A yoke moves 6.2 mm down and back on every stroke of a threading unit. Two of these pins keep it from turning or tilting. Distances are downward from the yoke's underside, at home.

- Yoke: reamed hole 8 mm, 10 mm deep, its mouth 5 mm above the underside. A plate with an 8.3 mm hole covers those 5 mm.
- Fixed bush of sintered bronze: bore 8 mm, from 30 to 46 mm.
- A return spring with an inside diameter of 8.6 mm surrounds the pin between yoke and bush.
- At home a crosspiece lies below, with its top at 52.5 mm. As the yoke sinks it moves to the rear; it is out of the pin's way once the yoke has sunk 3.2 mm, and has then risen about 1 mm. The pin must not touch it.
- Side force: 50 N on each pin, 12.5 mm above the underside.
- Some oil mist, no direct oiling.
- 240 a year.

The pin slides in a bronze bush at every stroke, so it needs a hard, smooth surface over a tough core. It is turned from 16MnCr5, case-hardened and ground, with a centre hole in its free end for that work.

The first 10 mm are 8.03 mm in diameter and press into the yoke. The rest is 7.94 mm, so the pin runs freely in a standard 8 mm bush, and the spring clears it.

At 60 mm long, the pin ends 45 mm below the yoke's underside. At home it fills all but the last millimetre of the bush. It stays about 3 mm above the crosspiece until that has moved away.

The side force acts 42.5 mm above the bush: 50 x 42.5 / 49 mm³ = 43 MPa, so 8 mm is ample. A 1 mm chamfer leads the free end into the bush.

The model, in CadQuery:

```python
"""Guide pin. Its origin is the end that is pressed into the yoke."""

import cadquery as cq

PRESS = 0.03  # interference
LEAD_IN = 0.5
CENTRE_D, CENTRE_DEEP = 3, 2.6  # centre hole, 60 degrees
GUIDE_D = 8
GUIDE_L = 60
GUIDE_GRIP = 10
GUIDE_PLAY = 0.06

grip, d = GUIDE_D + PRESS, GUIDE_D - GUIDE_PLAY
pin = (
    cq.Workplane("XZ")
    .polyline(
        [
            (0, 0),
            (grip / 2 - LEAD_IN, 0),
            (grip / 2, LEAD_IN),
            (grip / 2, GUIDE_GRIP),
            (d / 2, GUIDE_GRIP),
            (d / 2, GUIDE_L - 1),
            (d / 2 - 1, GUIDE_L),
            (CENTRE_D / 2, GUIDE_L),
            (0, GUIDE_L - CENTRE_DEEP),
        ]
    )
    .close()
    .revolve(360, (0, 0), (0, 1))
)

result = pin
```
